- Sends nine vertical beams up from optical fibres: eight through a microplate's wells, one as reference.
- Datum: reference beam on the deck's top; x right, y rear, z up, in mm.
- Beams: x = 0, then eight from 25.14 to 88.14 at 9 pitch; y = 0.
- Ferrules, from below: tip 4.97 x 5, shoulder 7 wide resting at z = 0, fibre core 0.5.
- Lenses: 6 wide, 2.6 thick, flat side 12.5 above the fibre's end.
- Deck: M3 threads at (14, 0) and (99, 0); 3 mm dowels, 4 proud, at (0, 10) and (0, 36). Slots 8 wide along y = 0, at x = -5 to 4 and 21.14 to 92.14, let the ferrules through.
- A post for the receiving optics stands on top, x = ±4.5, y = -7 to 40. Its dowels match the deck's; M3 threads at (0, 17) and (0, 29).
- Room: heater foil at z = 19.5, beside the beams; foam in front of y = -8.
- Wells are 3.6 wide. Make 600 a year.

All nine beams must stay parallel and in line with the post, so one milled 6061 bar holds every ferrule, stop and lens. The optical bores share one axis each. Black anodising soaks up stray light.

Each ferrule's shoulder rests on the underside, which sets its height, and an M3 set screw from the front holds it. The lens seat is at 17.5 mm, 12.5 above the fibre's end. Below it a 1 mm web has a 1.5 mm hole, the stop that keeps the beam to about 2 mm in the well, an estimate still to be tested.

The bar is 19 mm high, 0.5 mm below the foil, so the deck screws' heads are sunk 5 mm. The post's screws come from below and are sunk too, as the bar lies flat on the deck. It is 14 mm wide, which keeps its front 1 mm from the foam.

A leg runs back under the post. There the rear dowels of the deck and of the post each enter a slot, 4.5 x 3.02 mm and 5 mm deep, so the dowels' spacing may vary. In a round 3.02 mm hole, a rear dowel would jam if the spacing were more than 0.02 mm out.

The part in CadQuery (millimetres):

```python
"""Lower lens bar, in the whole product's coordinates: the brief's datum lies at (-97, 116, 109.5)."""

import cadquery as cq

M3_FREE = 3.4
DOWEL_SLIP = 3.02
COUNTERBORE = 6
DOWEL_SLOT_L = 4.5
DOWEL_SLOT_DEPTH = 5


def grid(xs, ys):
    return [(x, y) for x in xs for y in ys]


def pair(middle, span):
    return middle - span / 2, middle + span / 2


NEST_X = -37.5
NEST_W = 86.2
PLATE_W = 85.48
PLATE_X = NEST_X + (PLATE_W - NEST_W) / 2
SHIFT = (-6, 1)
DECK = 109.5
READ_X = PLATE_X + sum(SHIFT) / 2
READ_Y = 116
BAR_END = 7
BAR_W = 14
LOWER_BAR_H = 19
CHANNELS = [-97] + [READ_X + 9 * (k - 3.5) for k in range(8)]
POST_X = pair(CHANNELS[0], 9)
POST_Y = (READ_Y - BAR_W / 2, READ_Y + 40)
POST_Z = DECK + LOWER_BAR_H
BEAMS, BAR_SCREWS, SUNK = grid(CHANNELS, [READ_Y]), grid((-83, 2), [READ_Y]), 5
FORK_PINS, FORK_SCREWS = (grid(CHANNELS[:1], pair(READ_Y + 23, span)) for span in (26, 12))
LENS = (6, 2.6, 4.6)
LENS_PLAY = 0.1
LENS_SUNK = 1.5
APERTURE = 1.5
APERTURE_T = 1
FERRULE_SEAT = (5, 7)
GRUB_Z = 3


def holes(plane, points, d, depth):
    return plane.pushPoints(points).circle(d / 2).extrude(depth)


def dowel_slot(first, second):
    """The second dowel of a pair stands in a slot that points at the first, so that their distance may scatter."""
    along = (second[0] - first[0], second[1] - first[1], 0)
    plane = cq.Plane(origin=(*second, DECK), xDir=along, normal=(0, 0, 1))
    return cq.Workplane(plane).slot2D(DOWEL_SLOT_L, DOWEL_SLIP).extrude(DOWEL_SLOT_DEPTH)


def bar_plan(left):
    """A lens bar from above, with its leg along the post."""
    front, back = pair(READ_Y, BAR_W)
    return (
        cq.Workplane("XY", origin=(0, 0, DECK))
        .polyline([
            (left, front),
            (BAR_END, front),
            (BAR_END, back),
            (POST_X[1], back),
            (POST_X[1], POST_Y[1]),
            (left, POST_Y[1]),
        ])
        .close()
    )


bottom = cq.Workplane("XY", origin=(0, 0, DECK))
top = cq.Workplane("XY", origin=(0, 0, POST_Z))
middle = cq.Workplane("XZ", origin=(0, READ_Y, DECK + GRUB_Z))
inner_corner = (POST_X[1], READ_Y + BAR_W / 2, DECK + LOWER_BAR_H / 2)

result = (
    bar_plan(POST_X[0])
    .extrude(LOWER_BAR_H)
    .edges(cq.selectors.NearestToPointSelector(inner_corner))
    .fillet(5.5)
    .cut(holes(bottom, BEAMS, *FERRULE_SEAT))
    .cut(holes(bottom, BEAMS, FERRULE_SEAT[0] - 0.1, LOWER_BAR_H - LENS_SUNK - APERTURE_T))
    .cut(holes(bottom, BEAMS, APERTURE, LOWER_BAR_H))
    .cut(holes(top, BEAMS, LENS[0] + LENS_PLAY, -LENS_SUNK))
    .cut(holes(bottom, BAR_SCREWS + FORK_SCREWS, M3_FREE, LOWER_BAR_H))
    .cut(holes(top, BAR_SCREWS, COUNTERBORE, -SUNK))
    .cut(holes(bottom, FORK_SCREWS, COUNTERBORE, SUNK))
    .cut(holes(bottom, FORK_PINS, DOWEL_SLIP, LOWER_BAR_H))
    .cut(dowel_slot(*FORK_PINS))
    .cut(dowel_slot(*FORK_PINS).translate((0, 0, LOWER_BAR_H - DOWEL_SLOT_DEPTH)))  # for the post's rear dowel
    .cut(holes(middle, [(x, 0) for x in CHANNELS], 3, BAR_W / 2))
)
```
